A cover closes the rear of a robot's elbow over a small motor and its cables. Datum: roll axis, z = 0 on the elbow's rear face, z rearward.

- The elbow's outline there is a 75 mm radius round the axis, drawn out to 41 mm radius round the motor's axis at (65, 0).
- The motor is 40 mm square and ends at z = 108.4.
- Three standoffs with M5 threads end at z = 111.35, at (37.6, 48.1), (-60.1, 10.6) and (-14.8, -59.2).
- A 32 mm tube on the roll axis turns by ±150° and leaves to the rear through a lip seal 50 mm across and 7 wide.
- Two cable bundles, 8 and 6 mm thick, enter from the side at (50, -58), 16 and 28 mm behind the face.
- It carries no load of the arm. Workshop air, IP54.
- 40 covers a year.

This is a deep cup with an egg-shaped section, needed 40 times a year. I cast it in sand in aluminium A356, open side up, with 1.2° of draft on the walls.

The walls are 4.5 mm thick, since nothing loads them. The cup is 116 mm deep. Its end wall rests on the three standoffs, on pads faced to z = 111.35, which leaves 3 mm behind the motor. Three M5 screws from the rear hold it, so the rim needs no flange outside the elbow's outline. They press the end wall on the standoffs, not the rim on the elbow, so the rim is set in liquid gasket to seal it.

The end wall is bored 50 mm for the lip seal. At 4.65 mm the wall is thinner than the seal, which stands 2.35 mm into the cup.

For the cables I mill a notch 38 mm wide and 42 mm deep into the rim. It is open at the front, so the cover slides on over cables that are already connected, and a foam piece closes it afterwards. The rear edge is rounded by 9 mm, which leaves 4.1 mm of wall. I cut no recess into it: no neighbour needs one, and a scallop 22 mm across and 4 mm deep would leave only 1.7 mm, which a shifted core can open.

The part in CadQuery (millimetres):

```python
"""Motor cover."""

import math
import cadquery as cq

CLEAR = {3: 3.4, 4: 4.5, 5: 5.5, 6: 6.6, 8: 9, 10: 11, 12: 13, 16: 18, 20: 22}
STOCK = 3  # machining stock of sand castings


def polar(r, angle):
    return r * math.cos(math.radians(angle)), r * math.sin(math.radians(angle))


def boss(x, y, z, d, height, draft):
    """A round cast boss that hangs down from z, d across at its foot."""
    tip = d / 2 - height * math.tan(math.radians(draft))
    return cq.Solid.makeCone(d / 2, tip, height, cq.Vector(x, y, z), cq.Vector(0, 0, -1))


BARREL_D = 150
BARREL_REAR = 84
BARREL_SPLIT = 200
ROLL_GEAR_Z, ROLL_PINION_Z, ROLL_MODULE = 80, 50, 1
ROLL_OFFSET = ROLL_MODULE * (ROLL_GEAR_Z + ROLL_PINION_Z) / 2
LOBE_R = 41
PILLARS = [polar(61, a) for a in (52, 170, -104)]


def egg(r, lobe, z):
    """The barrel's section: a circle on the roll axis, drawn out over the roll motor."""
    angle = math.degrees(math.acos((r - lobe) / ROLL_OFFSET))
    (ax, ay), (bx, by) = polar(r, angle), polar(lobe, angle)
    return (
        cq.Workplane("XY", origin=(0, 0, z))
        .moveTo(ax, ay)
        .threePointArc((-r, 0), (ax, -ay))
        .lineTo(ROLL_OFFSET + bx, -by)
        .threePointArc((ROLL_OFFSET + lobe, 0), (ROLL_OFFSET + bx, by))
        .close()
        .val()
    )


CUP_L, CUP_WALL, CUP_EDGE_R = BARREL_SPLIT - BARREL_REAR, 4.5, 9
CABLE_BORE = 50  # along the roll axis
ROLL_PLATE_T, PILLAR_L = 6.35, 105
CUP_NOTCH, CUP_NOTCH_ANGLE, CUP_NOTCH_W, CUP_NOTCH_L = (50, -58), -58, 38, 42  # the harness's way in


def drafted_egg(wall, top, edge):
    """The barrel's outside, or its room at a wall's depth, with a rounded top edge."""
    lean = (CUP_L + STOCK) * math.tan(math.radians(1.2))
    r, lobe = BARREL_D / 2 + 1 - wall, LOBE_R + 1 - wall
    solid = cq.Solid.makeLoft([egg(r, lobe, -STOCK), egg(r - lean, lobe - lean, top)], True)
    return cq.Workplane(obj=solid).faces(">Z").edges().fillet(edge)


def motor_cover_casting():
    top = ROLL_PLATE_T + PILLAR_L
    outside = drafted_egg(0, CUP_L, CUP_EDGE_R)
    room = drafted_egg(CUP_WALL, top, 3)
    for x, y in PILLARS:  # pads for the pillars
        room = room.cut(boss(x, y, top + 1, 20, 3.5, 20))
    return outside.cut(room)


def make_motor_cover():
    rim = cq.Workplane("XY").center(15, 0).rect(BARREL_D + 50, BARREL_D + 20).extrude(-(STOCK + 1))
    pillar_seats = (
        cq.Workplane("XY", origin=(0, 0, ROLL_PLATE_T + PILLAR_L))
        .pushPoints(PILLARS)
        .circle(13 / 2)
        .extrude(-4)
    )
    notch = (
        cq.Workplane("XY")
        .box(30, CUP_NOTCH_W, CUP_NOTCH_L, centered=(True, True, False))
        .edges("|Z")
        .fillet(7)
        .rotate((0, 0, 0), (0, 0, 1), CUP_NOTCH_ANGLE)
        .translate((*CUP_NOTCH, 0))
    )
    return (
        motor_cover_casting()
        .cut(rim)
        .cut(pillar_seats)
        .cut(notch)
        .copyWorkplane(cq.Workplane("XY", origin=(0, 0, CUP_L)))
        # cable way
        .pushPoints([(0, 0)])
        .cskHole(CABLE_BORE, CABLE_BORE + 2, 90, CUP_WALL + 2)
        # screw holes
        .pushPoints(PILLARS)
        .hole(CLEAR[5], CUP_WALL + 1)
    )


result = make_motor_cover()
```
